Fixed foot of a small robot arm; it carries the first axis's gear and houses its coiled lines. Datum: mounting face z = 0, axis at the origin, rear +y. Sizes in mm.

- Baseplate: four M10 on a 230 square; Ø8 dowels at (−100, −100) and (100, 100).
- Gear: Ø110 flange seated at z = 145, twelve M4 on Ø102; grease fittings M6 beneath it at x = ±25.
- Rotary seal 212 × 224 × 5, top at z = 183. A table turns above.
- Line coil: radii 63 to 109, z = 56 to 88, on a tray with three M4 posts on Ø172.
- Connector plate 126 × 122 at y = 158, centred at z = 62, four M4 at 116 × 112.
- A stop blade hangs from the table at radius 82 to 102, z = 147 to 169, 19 wide with pads. Stop it 171° either side of the front; blow 10 kN.
- Overturning moment 210 N m.
- Dust, oil mist; 400 a year.

The gear must stand high in the middle with a free ring round it for the coil. That gives a drum with a hollow pedestal inside, and a box behind for the connector plate. Sand-cast A356 makes all three in one piece at 400 a year, with cores for the trough and the pedestal.

The foot is 254 square and 14 thick. The drum wall is about 8, and 14 behind the stop's wedge. The pedestal is Ø124 outside and ends in a deck, 12 thick under the gear. Its M4 threads are 9 deep; the overturning moment adds about 4 × 210 / (12 × 0.102) = 690 N to the worst screw.

A cast wedge at the rear meets the stop blade, with flanks angled to lie flat on the pads. It is 48 high and about 15 wide at the wall. The blow acts 17 from there. The pads touch only the wedge's top 20, so the blow spreads to about 37 of its height at the wall: 10,000 × 17 / (37 × 15² / 6) ≈ 123 MPa. A356 in T6 yields at about 165.

A wall of 8 behind the wedge would be too weak. Its middle would lie 20 from the blow, and half the moment goes each way round the drum: even over the full 48 that is 10,000 × 20 / 2 / (48 × 8² / 6) ≈ 195 MPa. So above the connector box the wall grows outward to 14 thick, over a width of 120 and up to the rim, which brings it to 10,000 × 24 / 2 / (37 × 14² / 6) ≈ 99 MPa. The drilled zero mark lies on this thicker part. The wedge's flanks run into the wall with a radius of 4, as sharp corners there could start a crack.

The gear seat, its threads and the seal bore are machined in one set-up, so they run true. A Ø12 hole low in the pedestal lets the grease tubes in.

The model, in CadQuery:

```python
"""Base."""

import math
import cadquery as cq

RANGES = {"J1": (-260, 80)}  # +-170 about the base's front; the connector box is its back
DRAFT = 1.1
LEAN = math.tan(math.radians(DRAFT))
LEAD = 0.5  # lead-in chamfer
PITCH = {4: 0.7}
CLEARANCE = {4: 4.5, 10: 11}
FOOT, FOOT_T, FOOT_BOLT_PITCH = 254, 14, 230
DRUM_R, DRUM_TOP, DRUM_WALL, DRUM_BLEND = 119, 183, 8, 3
BOX_W, BOX_H, BOX_END, BOX_WALL = 128, 124, 158, 10  # connector box behind the drum
PEDESTAL_R, PEDESTAL_TOP, DECK_T = 62, 147, 14
STOP_R = 92
STOP_BASE = (20, 36, 12)
STOP_SUNK = 4
STOP_BLADE, STOP_PAD_T, STOP_PLAY, BASE_LUG_H = (9, 22), 5, 1, 48  # its pads meet a lug in the drum STOP_PLAY degrees past the range
LUG_ROOT_R, DRUM_BACK = 4, 6.3  # the radius at the lug's root, and the extra wall behind it, which makes 14 in all
TROUGH_FLOOR = FOOT_T - 4
TRAY_PCD = 172
TABLE_UNDER = 177


def level(z):
    """The workplane at height z, looking up."""
    return cq.Workplane("XY", origin=(0, 0, z))


def chamfered(profile):
    """The corners of a profile; a third number chamfers its corner."""
    points = []
    for before, here, after in zip([profile[-1], *profile], profile, [*profile[1:], profile[0]]):
        if len(here) == 2:
            points.append(here)
            continue
        for other in (before, after):
            share = here[2] / math.dist(here[:2], other[:2])
            points.append((here[0] + share * (other[0] - here[0]), here[1] + share * (other[1] - here[1])))
    return points


def turned(profile):
    """A turned piece from its (radius, z) corners."""
    return cq.Workplane("XZ").polyline(chamfered(profile)).close().revolve(360, (0, 0), (0, 1))


def bore(z, d, depth):
    """A fine bore below height z, with a lead-in."""
    return turned([(0, z), (d / 2 + LEAD, z), (d / 2, z - LEAD), (d / 2, z - depth), (0, z - depth)])


def slab(half, low, high):
    """A block behind the drum, half to each side at z = 0; its flanks lean in for draft."""
    a, b = half - LEAN * low, half - LEAN * high
    return (cq.Workplane("XZ", origin=(0, BOX_END, 0))
            .polyline([(-a, low), (a, low), (b, high), (-b, high)]).close()
            .extrude(BOX_END - 60))


def drum(r):
    """The drum's drafted outside, of radius r at the foot."""
    high = DRUM_TOP - FOOT_T
    return cq.Workplane(obj=cq.Solid.makeCone(r, r - LEAN * high, high, cq.Vector(0, 0, FOOT_T), cq.Vector(0, 0, 1)))


J1_SEAT = PEDESTAL_TOP - 2
J1_OUTER_D = 110
J1_OUTER_PCD = 102
PANEL = cq.Plane((0, BOX_END, BOX_H / 2), (-1, 0, 0), (0, 1, 0))
UNDERSIDE = cq.Plane((0, 0, 0), (1, 0, 0), (0, 0, -1))
PANEL_PITCH = (BOX_W - BOX_WALL - 2, BOX_H - BOX_WALL - 2)
GREASE_X, GREASE_Z = (-25, 25), 20  # inlet and outlet lie across the cup from each other; their tubes pass under the cable tray


def base_skin():
    skin = (cq.Workplane("XY")
            .placeSketch(cq.Sketch().rect(FOOT, FOOT).vertices().fillet(5))
            .extrude(FOOT_T, taper=DRAFT)
            .faces(">Z").edges().fillet(2))
    skin = (skin.union(drum(DRUM_R))
            .edges().filter(lambda e: e.geomType() == "CIRCLE" and abs(e.radius() - DRUM_R) < 0.01)
            .fillet(DRUM_BLEND))
    box = slab(BOX_W / 2 + 1, 0, BOX_H).edges("|Y and >Z").fillet(5)
    return skin.union(box).union(drum_back())


def drum_back():
    """The thicker wall behind the lug; it stands on the connector box"""
    return drum(DRUM_R + DRUM_BACK).intersect(slab(BOX_W / 2 - 1, BOX_H - 8, DRUM_TOP))


def base_lug():
    """A wedge whose flanks lie flat against the stop's pads, and run into the drum's wall with round corners"""
    angle = math.radians(90 - RANGES["J1"][1] - STOP_PLAY)
    c, s = math.cos(angle), math.sin(angle)
    root = DRUM_R - DRUM_WALL - 3.4  # just proud of the leaning wall
    flank = [((y * s - STOP_BLADE[0] / 2 - STOP_PAD_T) / c, y) for y in (STOP_R - STOP_BASE[0] / 2, root)]
    flank += [(22, root), (22, root + 6)]  # ends inside the wall
    return (level(TABLE_UNDER + STOP_SUNK - STOP_BASE[2] - 2)
            .polyline([*flank, *((-x, y) for x, y in flank[::-1])]).close()
            .extrude(-BASE_LUG_H)
            .edges("|Z").filter(lambda e: abs(e.Center().y - root) < 0.01 and abs(e.Center().x) < 20)
            .fillet(LUG_ROOT_R))


def base_room():
    """The cable trough round the pedestal, and the tunnel to the connector plate."""
    inner, floor = DRUM_R - DRUM_WALL, TROUGH_FLOOR
    trough = turned([(PEDESTAL_R, floor, 4), (inner, floor, 4), (inner - 3, DRUM_TOP), (0, DRUM_TOP),
                     (0, PEDESTAL_TOP), (PEDESTAL_R, PEDESTAL_TOP)])
    tunnel = (cq.Workplane(PANEL)
              .rect(BOX_W - 2 * BOX_WALL, BOX_H - 2 * BOX_WALL - 2)
              .extrude(-(BOX_END - 85))
              .edges("|Y").fillet(12))
    return trough.union(tunnel).cut(base_lug())


def pedestal_room():
    return turned([(0, 0), (PEDESTAL_R - 7, 0), (PEDESTAL_R - 12, PEDESTAL_TOP - DECK_T, 5), (0, PEDESTAL_TOP - DECK_T)])


def tapped(places, m, depth):
    """Blind tapped holes: the thread, and the tap drill running on below it."""
    return places.cboreHole(m - PITCH[m], m, depth, depth + 3 * PITCH[m])


base = base_skin().cut(base_room()).cut(pedestal_room())
base = base.cut(bore(DRUM_TOP, 224, 5)).cut(bore(PEDESTAL_TOP, J1_OUTER_D, PEDESTAL_TOP - J1_SEAT))

# foot bolts and dowels
base = base.copyWorkplane(level(FOOT_T)).rarray(FOOT_BOLT_PITCH, FOOT_BOLT_PITCH, 2, 2).hole(CLEARANCE[10], FOOT_T)
base = base.copyWorkplane(cq.Workplane(UNDERSIDE)).pushPoints([(-100, 100), (100, -100)]).hole(8, 9)

# pedestal: bearing screws, grease taps and the way out for the grease tubes
base = tapped(base.copyWorkplane(level(J1_SEAT)).polarArray(J1_OUTER_PCD / 2, 0, 360, 12), 4, 9)
base = base.copyWorkplane(level(J1_SEAT)).pushPoints([(x, 0) for x in GREASE_X]).hole(6, DECK_T - 2)
base = base.copyWorkplane(cq.Workplane("XZ", origin=(0, PEDESTAL_R, GREASE_Z))).circle(12 / 2).cutBlind(14)

# connector plate screws
base = tapped(base.copyWorkplane(cq.Workplane(PANEL)).rarray(*PANEL_PITCH, 2, 2), 4, 9)

# cable tray posts, countersunk from below
base = (base.copyWorkplane(cq.Workplane(UNDERSIDE))
        .polarArray(TRAY_PCD / 2, 90, 360, 3)
        .cskHole(CLEARANCE[4], 2.24 * 4, 90, TROUGH_FLOOR))

# A drilled dot. Those on the two sides of a joint stand in line in the pose at which its encoder is set
mark_y = DRUM_R + DRUM_BACK - LEAN * (TABLE_UNDER - FOOT_T)
base = base.copyWorkplane(cq.Workplane("XZ", origin=(0, mark_y, TABLE_UNDER))).circle(1.5 / 2).cutBlind(0.5)

result = base
```
